Design the lower half of a patio heater's corner leg. The heater is three-sided, and its legs lean 5.6° inward. Measure everything from the line where two outer faces meet, at 60.2°, with zero at the floor.

- Ends: a push-in foot at 10 mm; the upper leg butts on at 712 mm.
- A channel 25 mm wide and 13 mm deep reaches 100 mm down inside from that joint.
- Back: a plane 35 mm inside the line. Tabs up to 28 mm wide are held there by M5 screws at 42, 148, 176 and 380 mm, with no access from inside. Screws at 630 and 657 mm pass into the channel.
- Outer faces: thin panels lie on both, screwed 45.5 mm from the line at 235 and 576 mm. Their edges start 38.5 mm from it and should not show.

One leg may briefly carry the whole heater, 400 N. It stands in rain. We need 60,000 a year.

The leg needs a closed, stiff body, a flat back and two flat strips for the panels, all constant along its length. At this volume that is an extrusion: 6063-T6 aluminium, sawn, drilled and anodised against rain.

The body is a hollow nose with 1.6 mm walls. Its section is about 170 mm², or 160 mm² beside a 7 mm hole, so 400 N gives 2.5 N/mm² of compression. As the leg leans 5.6°, 39 N of the load also acts across it at the foot, 138 mm below the screw at 148 mm. That is 5.4 N·m on a section modulus of about 1,200 mm³, wings included, and adds 4.5 N/mm². The sum, 7 N/mm², is far below the alloy's yield of about 170 N/mm². The hollow's back is 28 mm wide, which takes the 25 mm channel.

Two wings, 2 mm thick, run from 37.5 to 51 mm from the corner line and put the panel screws 5.5 mm from their tips. The nose stands 3 mm proud of them and covers the panels' edges. Its front is rounded to 15 mm.

The four back holes that can't be reached from inside are 7 mm, for M5 blind rivet nuts. The two at the channel are 5.5 mm clearance holes. The wings have 3.3 mm holes for tapping screws.

The model, in CadQuery:

```python
"""Lower leg."""

from math import acos, asin, atan, cos, degrees, radians, sin, sqrt, tan
import cadquery as cq

LEAN = 5.6  # of each leg
FACE_R = 186  # axis to the wings' outer faces, at the floor
TILT = degrees(atan(tan(radians(LEAN)) / 2))  # of each face
SPLAY = asin(sin(radians(LEAN)) * sqrt(3) / 2)  # of a leg within a face, radians
VEE = acos(sqrt(3) / 2 * cos(radians(TILT)))  # half the angle between a leg's wings, radians
WING_ROOT, WING_TIP, WING_HOLES = 37.5, 51, 45.5  # insets
WING_T, LEG_WALL = 2, 1.6
NOSE_R, NOSE_STEP = 15, 3
LEG_BACK = 35  # corner line to the flat back
LEG_START = 10
LEG_JOINT = 712
GROUND_SCREW, FLOOR_SCREWS, RESTRAINT_SCREW = 42, (148, 176), 380  # along the leg
SPLICE_SCREWS = (-82, -55, 55, 82)  # from the joint
RIVET_NUT_HOLE = 7
M5_CLEAR = 5.5
PANEL_SCREWS = (230, 570)  # up the face's slope, which is 235 and 576 along the leg
FACE = cq.Location((0, -FACE_R, 0), (90 - TILT, 0, 0))  # the front face, z outward
LEG = cq.Location((0, 2 * FACE_R, 0), (LEAN, 0, 0))  # the rear corner line, y outward


def half(height, inset):
    """Half the width of a face, between two lines of that inset."""
    return FACE_R * sqrt(3) - height * tan(SPLAY) - inset / cos(SPLAY)


def on_wings(height):
    """The two places on the front face's wings, at that height."""
    return [FACE * cq.Location((side * half(height, WING_HOLES), height, 0)) for side in (-1, 1)]


def in_leg(height):
    """The places of on_wings, as the rear leg sees them."""
    left, right = on_wings(height)
    return [
        LEG.inverse * cq.Location((0, 0, 0), (0, 0, 240)) * left,
        LEG.inverse * cq.Location((0, 0, 0), (0, 0, 120)) * right,
    ]


def back_holes(heights, d, depth=3):
    """Cutters for holes in the leg's back, at those heights along the leg."""
    return (
        cq.Workplane("XZ", origin=(0, -LEG_BACK, 0))
        .pushPoints([(0, along) for along in heights])
        .circle(d / 2)
        .extrude(depth, both=True)
    )


RIVET_NUTS = (GROUND_SCREW, *FLOOR_SCREWS, RESTRAINT_SCREW)  # in every lower leg, so that the three are alike


def on_section(inset, out):
    """A point of the leg's section, from its inset and its height over the right wing's face."""
    return inset * sin(VEE) + out * cos(VEE), out * sin(VEE) - inset * cos(VEE)


def prism(points):
    """A length of the lower leg with that outline."""
    return (
        cq.Workplane("XY", origin=(0, 0, LEG_START))
        .polyline(points)
        .close()
        .extrude(LEG_JOINT - LEG_START)
    )


def nose(grow):
    """The leg's nose, grown all round."""
    x, y = on_section(WING_ROOT + grow, NOSE_STEP + grow)
    back = -LEG_BACK - grow
    heel = x - (y - back) / tan(VEE)
    outline = [(0, (NOSE_STEP + grow) / sin(VEE)), (-x, y), (-heel, back), (heel, back), (x, y)]
    return prism(outline).edges("|Z").edges(">Y").fillet(NOSE_R + grow)


def leg_body():
    x, y = on_section(WING_TIP, -WING_T)
    wing = [on_section(WING_ROOT, 0), on_section(WING_TIP, 0), (x, y), (x + (y + LEG_BACK) * tan(VEE), -LEG_BACK)]
    return (
        prism([(-x, y) for x, y in wing] + wing[::-1])
        .union(nose(0))
        .edges("|Z")
        .filter(lambda e: e.Center().y < -LEG_BACK - 5)  # the wings' tips
        .fillet(0.6)
        .cut(nose(-LEG_WALL))
    )


leg = (
    leg_body()
    .cut(back_holes(RIVET_NUTS, RIVET_NUT_HOLE))
    .cut(back_holes([LEG_JOINT + along for along in SPLICE_SCREWS[:2]], M5_CLEAR))
)
for height in PANEL_SCREWS:
    for place in in_leg(height):
        leg = leg.cut(cq.Workplane(cq.Plane(place)).circle(3.3 / 2).extrude(3, both=True))

result = leg
```
